Crew stand on this plate, the left part of a camera dolly's deck. Datum: the dolly's middle, on the plate's underside; x aft, y left, in mm.

- Load: a 900 N person on one heel. A 1.5 mm rubber mat lies flush with the top.
- Accessory sleeves, 36 across with a 44 x 3 flange, at y 262, x -346, -109, 187, 429. Blocks hang under the middle two by M6 screws at x ±25, y -14 and +26 from each.
- Kingpin bearings, 12 x 28 x 8, flush below at (±280, 275).
- Walls and blocks below: M6 at (-239, 210), (-59, 210), (121, 210), (170, 209), (-390, 215), (-322, 284), (410, 296), (463, 238), (496, 207); 6 mm dowels at (-372, 228), (-300, 207), (170, 220.5), (400, 280).
- Battery housing above: M5 at (215, 203), (418, 203).
- Outline as the floor plate: front x -416, y 197 to 322, stern radius 530 about (33, 0).
- Outdoor use; 50 a year.

I rout the deck from 22 mm 6061 plate, underside first, so that bearing seats, dowel holes and pockets share one setting.

Three pockets, 15 mm deep from below, take out weight. Under the mat's 1.5 mm recess a skin of 5.5 mm remains. With 900 N on a heel, the edge of a pocket 76 mm wide sees about 900 / 5.5² = 30 MPa, far below the alloy's yield.

M6 heads are sunk 8 mm. They are 6 mm high, so they end 0.5 mm under the mat's floor and can't be felt. Five of the wall and block screws lie outside the mat; their heads end 2 mm below the bare top. The sleeves' flanges lie in recesses 3 mm deep, flush with the top.

The kingpin seats are blind, which keeps water out of the bearings from above. A 2 mm relief beyond each keeps the inner ring free.

The outer top edge has a 10 mm chamfer for shins and hands, and the inner edge has one of 2 mm. A scallop 6 mm deep lies in the inner edge.

The model, in CadQuery:

```python
"""Deck left. z = 0 is the underside. y points right here, not left as in the brief, so the plate lies at negative y."""

import math
import cadquery as cq

DECK_UNDER = 378
DECK = 400
HALF, TROUGH, FRONT = 322, 197, -416
ARC_X, ARC_R, CORNER_R, INSET = 33, 530, 90, 4
FRONT_CORNER = [(-311, HALF), (FRONT, 260)]
MAT = 1.5
SOCKETS = [(x, 262) for x in (-346, -109, 187, 429)]
SOCKET_SCREWS = [(x, y) for x in (-25, 25) for y in (-14, 26)]
SCALLOP_AT, SCALLOP_R, SCALLOP_DEEP = (35, 183), 24, 6  # in the deck's inner edge, beside the elbow of the dolly's lift arm
WALL_SCREWS = [(x, 210) for x in (-239, -59, 121)]
FRONT_SCREWS = [(-390, 215), (-322, 284)]
REAR_SCREWS = [(410, 296), (463, 238), (496, 207), (505, 186)]
CROSS_SCREWS = [(170, 110), (170, 209)]
FRONT_DOWELS, REAR_DOWELS, CROSS_DOWELS = [(-372, 228), (-300, 207)], [(400, 280), (518, 183)], [(170, 124), (170, 220.5)]  # four in each plate
DOWEL_L = 16
DECK_SINK = 8
GAUGE, ECCENTRIC, KING_X = 620, 35, 280
KING_Y = GAUGE / 2 - ECCENTRIC
HOUSING_X = 205
HOUSING_HALF = 213
HOUSING_COLUMNS = (40, 192)
SIDE_POST_X = 407
POST_BOLT = (-11, -6)
SWITCH_BOLT = (515, 93)
CLEAR = {3: 3.4, 4: 4.5, 5: 5.5, 6: 6.6, 8: 9, 10: 11, 12: 13.5}
CAP_HEAD = {3: 5.5, 4: 7, 5: 8.5, 6: 10, 8: 13, 10: 16, 12: 18}
BEARINGS = {"6000": (10, 26, 8), "6001": (12, 28, 8), "6002": (15, 32, 9), "6004": (20, 42, 12), "6005": (25, 47, 12), "6010": (50, 80, 16), "6906": (30, 47, 9), "3201": (12, 32, 15.9), "3202": (15, 35, 15.9)}
TIGHT = 0.005  # interference on the radius of a bearing's k5 journal and M7 seat
DOWEL = {d: round(d - 0.03, 2) for d in (4, 6, 8, 10, 12)}  # reamers for pressed pins


def polar(r, angle, centre=(0, 0)):
    return centre[0] + r * math.cos(math.radians(angle)), centre[1] + r * math.sin(math.radians(angle))


def to_side(points, side):
    return [(x, side * y) for x, y in points]


def both_sides(points):
    return to_side(points, -1) + list(points)


def moved(points, by):
    return [(x + by[0], y + by[1]) for x, y in points]


def seat_of(size):
    return round(BEARINGS[size][1] - 2 * TIGHT, 2)


def bearing_seat(size, relief):
    """A seat with a lead-in, as deep as the bearing, and room for the inner ring beyond its shoulder."""
    _, outside, width = BEARINGS[size]
    r, shoulder = seat_of(size) / 2, (outside - 6) / 2
    profile = [(0, 0), (r + 0.5, 0), (r, 0.5), (r, width), (shoulder, width), (shoulder, width + relief), (0, width + relief)]
    return cq.Workplane("XZ").polyline(profile).close().revolve(360, (0, 0), (0, 1))


KINGPINS = [(x, KING_Y) for x in (-KING_X, KING_X)]
FRAME_SCREWS = both_sides(WALL_SCREWS + FRONT_SCREWS + REAR_SCREWS + CROSS_SCREWS)
FRAME_DOWELS = both_sides(FRONT_DOWELS + REAR_DOWELS + CROSS_DOWELS)
MIDDLE_SOCKETS = SOCKETS[1:-1]
SOCKET_BLOCK_SCREWS = both_sides([p for at in MIDDLE_SOCKETS for p in moved(SOCKET_SCREWS, at)])
HOUSING_Y = HOUSING_HALF - INSET
LID_BOLTS = both_sides([(HOUSING_X + INSET - POST_BOLT[1], y - POST_BOLT[0]) for y in HOUSING_COLUMNS] + [(SIDE_POST_X - POST_BOLT[0], HOUSING_Y + POST_BOLT[1]), SWITCH_BOLT])


def within(points, side):
    """The points that lie on the left (-1), rear (0) or right (1) plate."""
    return [(x, y) for x, y in points if (abs(y) > TROUGH) * math.copysign(1, y) == side]


def stern_plan(radius, half, corner, front):
    """Straight sides from the points of the front, then round corners and the stern's arc."""
    x = math.sqrt((radius - corner) ** 2 - (half - corner) ** 2)
    angle = math.degrees(math.atan2(half - corner, x))
    tx, ty = polar(radius, angle, (ARC_X, 0))
    mx, my = polar(corner, (90 + angle) / 2, (ARC_X + x, half - corner))
    return (
        cq.Workplane("XY")
        .polyline([(ARC_X + x, half), *front, *to_side(front, -1)[::-1], (ARC_X + x, -half)])
        .threePointArc((mx, -my), (tx, -ty))
        .threePointArc((ARC_X + radius, 0), (tx, ty))
        .threePointArc((mx, my), (ARC_X + x, half))
        .close()
    )


def plate_area(side):
    points = [(FRONT - 5, TROUGH + 15), (FRONT + 10, TROUGH), (600, TROUGH), (600, 400), (FRONT - 5, 400)]
    return cq.Workplane("XY").polyline(to_side(points, side)).close()


def deck_mat(side, z0, z1):
    """It goes round the front socket and the scallop."""
    points = [(-401, 203), (100, 203), (112, 222), (395, 222), (395, 308), (-306, 308), (-401, 251)]
    base = cq.Workplane("XY", origin=(0, 0, z0))
    socket_slot = base.pushPoints(to_side([polar(30, 125, SOCKETS[0])], side)).slot2D(60 + 2 * 26, 2 * 26, side * 125).extrude(z1 - z0)
    scallop = base.pushPoints(to_side([SCALLOP_AT], side)).circle(SCALLOP_R + 4).extrude(z1 - z0)
    return (
        base.polyline(to_side(points, side))
        .close()
        .extrude(z1 - z0)
        .cut(socket_slot)
        .cut(scallop)
        .edges("|Z")
        .filter(lambda e: abs(math.dist((e.Center().x, side * e.Center().y), SOCKETS[0]) - 26) > 0.1)
        .fillet(7)
    )


side = -1

thick = DECK - DECK_UNDER
under = cq.Workplane("XY")
top = cq.Workplane("XY", origin=(0, 0, thick))

share = plate_area(side).extrude(thick).faces(">Z").edges().chamfer(2)
part = stern_plan(ARC_R, HALF, CORNER_R, FRONT_CORNER).extrude(thick).faces(">Z").edges().chamfer(10)
part = part.intersect(share)

part = (
    part.copyWorkplane(top)
    .pushPoints(within(FRAME_SCREWS, side))
    .cboreHole(CLEAR[6], CAP_HEAD[6] + 1, DECK_SINK)
    .copyWorkplane(top)
    .pushPoints(within(LID_BOLTS, side))
    .hole(5)
    .copyWorkplane(under)
    .pushPoints(within(FRAME_DOWELS, side))
    .circle(DOWEL[6] / 2)
    .cutBlind(DOWEL_L / 2 + 1)
)

part = part.cut(deck_mat(side, thick - MAT, thick))
part = (
    part.copyWorkplane(top)
    .pushPoints(to_side(SOCKETS, side))
    .cboreHole(36, 44.5, 3)
    .copyWorkplane(top)
    .pushPoints(within(SOCKET_BLOCK_SCREWS, side))
    .cboreHole(CLEAR[6], CAP_HEAD[6] + 1, DECK_SINK)
    .copyWorkplane(top)
    .pushPoints(to_side([SCALLOP_AT], side))
    .circle(SCALLOP_R)
    .cutBlind(-SCALLOP_DEEP)
)

for x0, x1 in ((-252, -146), (-72, 150), (308, 378)):  # pockets
    pocket = cq.Workplane("XY").center((x0 + x1) / 2, side * (226 + 302) / 2).rect(x1 - x0, 302 - 226).extrude(15).edges("|Z").fillet(10)
    part = part.cut(pocket)

for x, y in to_side(KINGPINS, side):
    part = part.cut(bearing_seat("6001", 2).translate((x, y, 0)))

result = part
```
